A satellite positioning module with a compass, 17 g and 38 mm across, stands on a short mast at the back of a quadcopter. Design the fitting that joins the mast to its neighbours. One design should serve both ends, so 8,000 a year.

The mast is a 4 mm aluminium rod with a 0.4 mm deep flat along one side. The flat faces -X and must fix the compass's heading. With the mast's axis as datum, the module has M2.5 threads at (2.25, ±8.5) mm. The 1.5 mm frame plate has clearance holes at the same places, where M2.5 nuts, 5 mm across flats, must have room on the fitting.

In a crash the mast should bend first, which takes about 1.7 N m. The fitting sits right against the compass, so it must not be magnetic itself.

Both ends share one hole pattern, so a single turned part in 6061-T6 does for foot and head, and it is non-magnetic. The screw holes and the set screw's thread are drilled in a jig afterwards.

The flange is 24 mm across and 2 mm thick, with 2.7 mm holes at (2.25, ±8.5) mm. They do not stop the module from going on backwards: turned half round it still meets both screws, only 4.5 mm off the mast's axis, and its compass then reads 180° wrong. The foot can go on the plate backwards in the same way. So at assembly both set screws must face -X and the module must overhang the flange by 7 mm all round, and the compass is checked against a known heading before the first flight. The boss is 9 mm across with a 1 mm fillet, which leaves the M2.5 nuts about 0.4 mm of room.

The mast sits 7 mm deep in a 4.1 mm blind bore. An M2.5 set screw, 6 mm up on the -X side, bears on the flat and fixes the heading.

If the mast bends at 1.7 N m, the fitting tips on the flange's near edge, 9.75 mm from the screws, with 174 N. At the boss that bends the flange to 174 × 7.5/(22.2 × 2²/6) = 88 MPa, well below yield.

The model, in FreeCAD:

```python
"""Mast mount. Foot and head are alike: two screws through the flange, and a set screw on the mast's flat."""

import math

import FreeCAD as App
import Part
from FreeCAD import Vector

M25_CLEAR = 2.7
LEAD_IN = 0.3
SET_SCREW_D = 2.5
MAST_BORE = 4.1
MOUNT_D, MOUNT_T, MOUNT_BOSS, MOUNT_H, MOUNT_R, MOUNT_SET_Z = 24, 2, 9, 9, 1, 6
MOUNT_HOLES = ((2.25, -8.5), (2.25, 8.5))  # x, y from the mast's axis


c = LEAD_IN
corners = [(MOUNT_BOSS / 2 + MOUNT_R, MOUNT_T), (MOUNT_D / 2, MOUNT_T), (MOUNT_D / 2, 0), (0, 0), (0, MOUNT_T),
           (MAST_BORE / 2, MOUNT_T), (MAST_BORE / 2, MOUNT_H - c), (MAST_BORE / 2 + c, MOUNT_H),
           (MOUNT_BOSS / 2 - c, MOUNT_H), (MOUNT_BOSS / 2, MOUNT_H - c), (MOUNT_BOSS / 2, MOUNT_T + MOUNT_R)]
outline = Part.makePolygon([Vector(r, 0, z) for r, z in corners])

# The fillet between boss and flange
k = MOUNT_R * (1 - math.sqrt(0.5))
fillet = Part.Arc(Vector(MOUNT_BOSS / 2, 0, MOUNT_T + MOUNT_R),
                  Vector(MOUNT_BOSS / 2 + k, 0, MOUNT_T + k),
                  Vector(MOUNT_BOSS / 2 + MOUNT_R, 0, MOUNT_T)).toShape()

profile = Part.Face(Part.Wire(outline.Edges + [fillet]))
mount = profile.revolve(Vector(0, 0, 0), Vector(0, 0, 1), 360)

for x, y in MOUNT_HOLES:
    mount = mount.cut(Part.makeCylinder(M25_CLEAR / 2, MOUNT_T + 2, Vector(x, y, -1)))
mount = mount.cut(Part.makeCylinder(SET_SCREW_D / 2, MOUNT_BOSS, Vector(0, 0, MOUNT_SET_Z), Vector(-1, 0, 0)))  # M2.5

result = mount
Part.show(result)
```
